This hand lever, one of a facing pair on a network jack, pushes a wire cap home with 185 N, locks to its partner until a 2 mm screwdriver frees it, and anchors a 6 mm cable, tied with a 2.5 mm tie, against 50 N. From the cable axis (x towards this lever) and the jack's face, it turns in 2.6 mm bearings at x 7.4, y 14.4, z up to ±10.2 mm, entered sideways through 1.8 mm mouths at 150° open; it clears a body 17.2 × 20.4 mm ending at y 20.2 and meets the cap at y 23.6, z ±8.2 to ±10.1 mm. The partner offers keepers with far faces at x −4.1, y 27.5 to 32.0, z ±9.35 to ±10.4 mm, side walls up to z ±11.25 mm and a tongue 12.2 mm high at y 33.9 to 35.6 mm; 1,000,000 a year, class V-0.

Snap arms and an axle in one piece call for a tough plastic: polycarbonate V-0, moulded with the pull across the jack.

The lever is a channel, 25.2 mm high, with a 2.4 mm axle bar from plate to plate. Flats of 1.7 mm let the bar through the mouths at 150 degrees; at its ends they are 2.05 mm, so the lips must spring by 0.25 mm. With the finger's push added, each end carries 100 N, about 24 MPa in shear.

Ledges at y 23.6 mm drive the cap. Two arms reach across and hook 0.7 mm behind the keepers. They are 11.8 mm long and 1.2 mm thick, so they flex with only 0.9 % strain. Windows in the side wall let the tool form the hook faces. Grooves 2.5 mm wide admit the screwdriver.

The rear frame laps over the partner. Behind it a curved saddle, 7.2 mm high, leaves 5.6 mm for the tie, and a 0.7 mm lip stops the tie slipping off.

The part in CadQuery (millimetres):

```python
"""Saddle wing. Drawn on the +x side, and turned over onto the left."""

from math import radians, tan
import cadquery as cq

DRAFT, WALL, PLAY = 0.5, 1.2, 0.2
EDGE_R, BLEND = 0.4, 0.3
SHUT = 3  # lean of the edges along which the halves of a mould shut on each other
RIM = 1.1
HOOK_LAND = 0.6
BODY_W = 17.2
BOX_H = 20.4
SIDE_X = BODY_W / 2
INNER_X = BODY_W / 2 - WALL
AXLE_X, AXLE_Y, AXLE_D = 7.4, 14.4, 2.4
FIT_ANGLE = 150
SNAP_FLATS, SNAP_Z, AXLE_FLATS = 2.05, 8.8, 1.7  # across its ends, which spring the lips 0.25 apart, and across the rest
CAP_SHOULDER = 23.6
WING_H, WING_END, CORNER_R, SEAM = 25.2, 35.6, 0.7, 0.5
EAR_Y, EAR_X, EAR_R, PLATE_Y = 13.1, 4.6, 2.0, 18.2
WINDOW_END, STEP_Y, BACK_Y, FRAME_X = 20.5, 27.7, 33.9, 8.2
FRAME_T = 1.15
PLATE_Z, FRAME_Z = BOX_H / 2 + PLAY, WING_H / 2 - FRAME_T
GROOVE_Y, GROOVE_END, GROOVE_Z = (30.6, 33.1), 6.4, 11.8
TONGUE_H, TONGUE_X, CABLE_R = 12.2, 1.5, 5.0
SADDLE_H, SADDLE_END, SADDLE_T, LIP_H = 7.2, 42.4, 1.2, 0.7
LEDGE_Z, LEDGE_Y = 8.6, (CAP_SHOULDER, 25.2)
CATCH_ARM_Y, CATCH_ARM_Z, CATCH_TIP = (28.0, 33.1), (7.9, 9.1), 7.0  # the arms taper from the side wall to their tips
CATCH_X = 4.4
CATCH_TOP = 10.05


def both(size):
    return -size / 2, size / 2


def lean(length, angle=DRAFT):
    """What the draft takes from a face over this length."""
    return length * tan(radians(angle))


CHANNEL = (-SIDE_X, INNER_X), (0, BACK_Y + lean(BODY_W)), both(2 * (PLATE_Z + lean(BODY_W - WALL)))
CATCH_WINDOW = (-CATCH_X, SIDE_X), CATCH_ARM_Y, (CATCH_ARM_Z[1], GROOVE_Z - FRAME_T)
CABLE_WAY = (-SIDE_X, 0), (GROOVE_Y[1], SADDLE_END), both(2 * (CABLE_R + lean(SIDE_X, SHUT)))
TONGUE_WAY = (-SIDE_X, PLAY - TONGUE_X), (GROOVE_Y[1], SADDLE_END), both(TONGUE_H + 2 * (PLAY + lean(WALL, SHUT)))
FRAME_RELIEF = (-SIDE_X, -SEAM / 2), (STEP_Y, BACK_Y + lean(BODY_W)), both(2 * (FRAME_Z + lean(SIDE_X)))


def pad(xs, ys, zs, narrows=None, r=0, shuts=""):
    """A rectangle extruded between these bounds; with narrows ("-X", "+Y", ...) it is drafted that way from its full size.
    The sides across the axis named in shuts ("Y", "Z", ...) lean as a shut-off does."""
    spans = [sorted(s) for s in (xs, ys, zs)]
    way = narrows or "+Z"
    k, sign = "XYZ".index(way[1]), int(way[0] + "1")
    centre, size = [sum(s) / 2 for s in spans], [b - a for a, b in spans]
    centre[k] -= sign * size[k] / 2
    axes = [(1, 0, 0), (0, 1, 0), (0, 0, 1)]
    base = cq.Workplane(cq.Plane(tuple(centre), axes[k - 2], tuple(sign * a for a in axes[k])))
    if shuts:
        tip = [size[i] - 2 * lean(size[k], SHUT if "XYZ"[i] in shuts else DRAFT) for i in (k - 2, k - 1)]
        return base.rect(size[k - 2], size[k - 1]).workplane(offset=size[k]).rect(*tip).loft(ruled=True)
    outline = cq.Sketch().rect(size[k - 2], size[k - 1])
    if r:
        outline = outline.vertices().fillet(r)
    return base.placeSketch(outline).extrude(size[k], taper=DRAFT if narrows else None)


def wing_shell(rear):
    """What both wings share, on the +x side. rear: the corners of the plan behind the ear."""
    shell = (
        cq.Workplane(origin=(0, 0, -WING_H / 2))
        .polyline([(SEAM / 2, PLATE_Y), (EAR_X, PLATE_Y), (EAR_X, EAR_Y), (SIDE_X, EAR_Y), *rear])
        .close()
        .extrude(WING_H)
        .edges("|Z")
        .filter(lambda e: abs(e.Center().y - STEP_Y) > SEAM and abs(e.Center().x - EAR_X) > SEAM)
        .fillet(CORNER_R)
        .edges(cq.selectors.NearestToPointSelector((EAR_X, EAR_Y, 0)))
        .fillet(EAR_R)
        .faces("|Z")
        .edges()
        .filter(lambda e: abs(e.Center().y - STEP_Y) > SEAM)
        .fillet(EDGE_R)
    )
    # channel, and the window that the housing's cheek fills
    shell = shell.cut(pad(*CHANNEL, "+X", EDGE_R))
    shell = shell.cut(pad((INNER_X, SIDE_X), (0, WINDOW_END), both(2 * PLATE_Z), "+X", BLEND))
    # axle with two flats, which stand proud at its ends
    for flats, ends in (
        (AXLE_FLATS, (-SNAP_Z, SNAP_Z)),
        (SNAP_FLATS, (SNAP_Z, FRAME_Z)),
        (SNAP_FLATS, (-FRAME_Z, -SNAP_Z)),
    ):
        section = cq.Sketch().circle(AXLE_D / 2).rect(2 * AXLE_D, flats, angle=FIT_ANGLE, mode="i")
        shell = shell.union(
            cq.Workplane(origin=(AXLE_X, AXLE_Y, ends[0])).placeSketch(section).extrude(ends[1] - ends[0])
        )
    for s in (1, -1):
        shell = shell.union(pad((SEAM / 2, INNER_X), LEDGE_Y, (s * LEDGE_Z, s * FRAME_Z), "-X"))
    return shell


wing = wing_shell([(SIDE_X, WING_END), (-FRAME_X, WING_END + lean(BODY_W)), (-FRAME_X, STEP_Y + PLAY), (SEAM / 2, STEP_Y + PLAY)])

# the frame is thinned to pass over the other wing; its grooves break through over the catches
wing = wing.cut(pad(*FRAME_RELIEF, "+X"))
for s in (1, -1):
    wing = wing.cut(pad((-GROOVE_END, SIDE_X), GROOVE_Y, (s * GROOVE_Z, s * WING_H)))
    wing = wing.cut(pad((-GROOVE_END, -SEAM / 2), GROOVE_Y, (s * PLATE_Z, s * WING_H)))
    # catch: an arm with a ramped hook; a window in the side wall forms the hook's face
    arm_z = s * CATCH_ARM_Z[0], s * (CATCH_TOP + lean(SIDE_X + CATCH_X))
    wing = wing.union(pad((-CATCH_TIP, SIDE_X), CATCH_ARM_Y, arm_z, "-X", shuts="Y"))
    wing = wing.cut(pad(*CATCH_WINDOW[:2], [s * z for z in CATCH_WINDOW[2]], "-X", shuts="Y"))
    ramp = [(-CATCH_X - HOOK_LAND, CATCH_TOP), (-CATCH_TIP, CATCH_TOP), (-CATCH_TIP, CATCH_ARM_Z[1])]
    wing = wing.cut(
        cq.Workplane("XZ", origin=(0, CATCH_ARM_Y[1], 0))
        .polyline([(x, s * z) for x, z in ramp])
        .close()
        .extrude(CATCH_ARM_Y[1] - CATCH_ARM_Y[0])
    )

# saddle for the cable tie, with a lip
saddle_end = cq.Workplane("XZ", origin=(0, SADDLE_END, 0))
for radius, y0 in ((CABLE_R + SADDLE_T, WING_END - RIM), (CABLE_R + SADDLE_T + LIP_H, SADDLE_END - SADDLE_T)):
    section = (
        cq.Sketch()
        .circle(radius)
        .push([(SIDE_X / 2, 0)])
        .rect(SIDE_X, SADDLE_H + radius - CABLE_R - SADDLE_T, mode="i")
    )
    wing = wing.union(saddle_end.placeSketch(section).extrude(SADDLE_END - y0))

# cable hole, open toward the other wing's tongue; the seams beside the tongue lean
wing = wing.cut(
    cq.Workplane("XZ", origin=(0, SADDLE_END, 0)).circle(CABLE_R).extrude(SADDLE_END - GROOVE_Y[1])
)
for way in (CABLE_WAY, TONGUE_WAY):
    wing = wing.cut(pad(*way, "+X", shuts="Z"))

result = wing
```
